Behind the cover of a printer's beam, two guide blocks and a belt move the squeegee carriage, which hangs in front of the cover; this part joins them. With x from the carriage's middle, heights from the beam's middle and depth forward from the block tops, the blocks have M5 threads at 36 × 32 mm around x ±54, height −33; a belt clamp has M5 at x ±15, height 41, depth 0; the carriage plate's back lies at depth 34, with M5 screws at x ±54, heights ±54; the cover fills heights ±48 from depth 22 to 30, and the beam's flanges begin at ±62. Buffers of 20 mm at height 44, depth 6, stop it at both ends of its travel, the squeegee pushes up with 185 N at depth 200 and drags there with 110 N along x at height −232, speed is 600 mm/s, and 60 are needed per year.

The cover leaves only two gaps, above and below it, so the link to the carriage must pass there. A plate lies on the blocks, and four ears reach 22 mm forward from it, each 16 × 10 mm. They pass 1 mm outside the cover and stay 3 mm inside the line of the flanges.

I mill plate and ears from one piece of 6061. The four ear ends are then cut in one plane, so the carriage sits square to its rail without shims. The squeegee's push bends each ear with 185 / 4 N × 22 mm / 267 mm³ = 4 MPa; its 166 mm lever adds 185 × 166 / 108 / 2 = 142 N along each, or 1 MPa. Its drag twists the carriage, which puts 110 × 232 / 8 / 54 = 59 N on each ear both upright and along x, and 110 / 4 = 28 N more along x: 59 × 22 / 267 + 87 × 22 / 427 = 9 MPa. All together stay under 20 MPa, which is little for 6061.

The plate is 160 × 118 × 12 mm. Its ends lie 8 mm past the centres of the outermost block screws, and its thickness is centred on the buffers, which strike its ends. Block screws are sunk 2 mm, which leaves 10 mm under their heads; those of the belt clamp are sunk 6 mm. The ears are tapped M5, 12 mm deep.

The part in build123d (millimetres):

```python
"""Saddle. Rides on both blocks; its four ears reach out above and below the beam cover.

x is from the carriage's middle and z from the beam's middle; forward is -y, and the block tops lie at y = -8."""

from math import radians, sin, tan
from build123d import *

def grid(w, h, u=0, v=0):
    return [(u + i * w / 2, v + j * h / 2) for i in BOTH for j in BOTH]


UP = (0, 0, 1)
RIGHT = (1, 0, 0)
BACK = (0, 1, 0)
BOTH = (-1, 1)
PITCH = {3: 0.5, 4: 0.7, 5: 0.8, 6: 1, 8: 1.25, 10: 1.5, 12: 1.75, 16: 2, 20: 2.5}
CLEAR = {3: 3.4, 4: 4.5, 5: 5.5, 6: 6.6, 8: 9, 10: 11, 16: 17.5}
CAP_HEAD = {3: (5.5, 2.5), 4: (7, 3), 5: (8.5, 4), 6: (10, 5), 8: (13, 6), 10: (16, 8)}  # ISO 4762: head, key
BEAM_WEB_Y = 22
GUIDE_RAIL_Z = -33
BLOCK_TOP = 30
BLOCK_X = 54
BLOCK_HOLES = (36, 32)
SADDLE_HALF, SADDLE_Y0, SADDLE_Y1, SADDLE_EAR_Z = 80, -20, BEAM_WEB_Y - BLOCK_TOP, 54
SADDLE_SEAT = SADDLE_Y1 - 6
BLOCK_SEAT = SADDLE_Y1 - 10
BELT_CLAMP_SCREWS = [(s * 15, 41) for s in BOTH]
CARRIAGE_Y1 = -42
CARRIAGE_SCREWS = grid(108, 2 * SADDLE_EAR_Z)
CUT = Mode.SUBTRACT


def across(axis, level):
    """The sketch plane square to an axis. Its coordinates are (y, z) for X, (x, z) for Y and (x, y) for Z."""
    return {"X": Plane.YZ.offset(level), "Y": Plane.XZ.offset(-level), "Z": Plane.XY.offset(level)}[axis]


def outline(corners):
    """A face from corners (u, v), or (u, v, radius) where the corner is rounded."""
    points, runs = [Vector(c[0], c[1]) for c in corners], []
    for k, (p, corner) in enumerate(zip(points, corners)):
        if len(corner) < 3 or not corner[2]:
            runs.append([p])
            continue
        a, b = (points[k - 1] - p).normalized(), (points[(k + 1) % len(points)] - p).normalized()
        half, r = radians(a.get_angle(b)) / 2, corner[2]
        runs.append([p + a * (r / tan(half)), p + (a + b).normalized() * (r / sin(half) - r), p + b * (r / tan(half))])
    edges = []
    for run, following in zip(runs, runs[1:] + runs[:1]):
        if len(run) == 3:
            edges.append(Edge.make_three_point_arc(*run))
        if (following[0] - run[-1]).length > 1e-6:
            edges.append(Edge.make_line(run[-1], following[0]))
    return Face(Wire(edges))


def rect(u0, u1, v0, v1, r=0):
    return [(u0, v0, r), (u1, v0, r), (u1, v1, r), (u0, v1, r)]


def centred(w, h, r=0, u=0, v=0):
    return rect(u - w / 2, u + w / 2, v - h / 2, v + h / 2, r)


def pad(axis, a, b, *outlines, mode=Mode.ADD):
    """Sketches the outlines and extrudes them from a to b along the axis."""
    with BuildSketch(across(axis, min(a, b))) as sketch:
        add([outline(corners) for corners in outlines])
    extrude(sketch.sketch, abs(b - a), dir={"X": RIGHT, "Y": BACK, "Z": UP}[axis], mode=mode)


def boss(axis, a, b, d, centres=((0, 0),), mode=Mode.ADD):
    with BuildSketch(across(axis, min(a, b))) as sketch:
        with Locations(*centres):
            Circle(d / 2)
    extrude(sketch.sketch, abs(b - a), dir={"X": RIGHT, "Y": BACK, "Z": UP}[axis], mode=mode)


def drill(axis, a, b, d, centres=((0, 0),)):
    boss(axis, a, b, d, centres, CUT)


def tap(axis, mouth, depth, m, centres=((0, 0),)):
    """Blind tapped holes, drilled three pitches deeper than the thread. The depth is signed along the axis."""
    drill(axis, mouth, mouth + depth, m, centres)
    drill(axis, mouth, mouth + depth * (1 + 3 * PITCH[m] / abs(depth)), round(m - PITCH[m] + 0.01, 1), centres)


def counterbore(axis, mouth, seat, far, m, centres=((0, 0),)):
    drill(axis, mouth, far, CLEAR[m], centres)
    drill(axis, mouth, seat, CAP_HEAD[m][0] + 1, centres)


with BuildPart() as p:
    pad("Y", SADDLE_Y0, SADDLE_Y1, centred(2 * SADDLE_HALF, 2 * SADDLE_EAR_Z + 10))
    pad("Y", CARRIAGE_Y1, SADDLE_Y0, *[centred(16, 10, 0, x, z) for x, z in CARRIAGE_SCREWS])
    counterbore("Y", SADDLE_Y0, BLOCK_SEAT, SADDLE_Y1, 5, [c for s in BOTH for c in grid(*BLOCK_HOLES, s * BLOCK_X, GUIDE_RAIL_Z)])
    counterbore("Y", SADDLE_Y0, SADDLE_SEAT, SADDLE_Y1, 5, BELT_CLAMP_SCREWS)
    tap("Y", CARRIAGE_Y1, 12, 5, CARRIAGE_SCREWS)

result = p.part
```
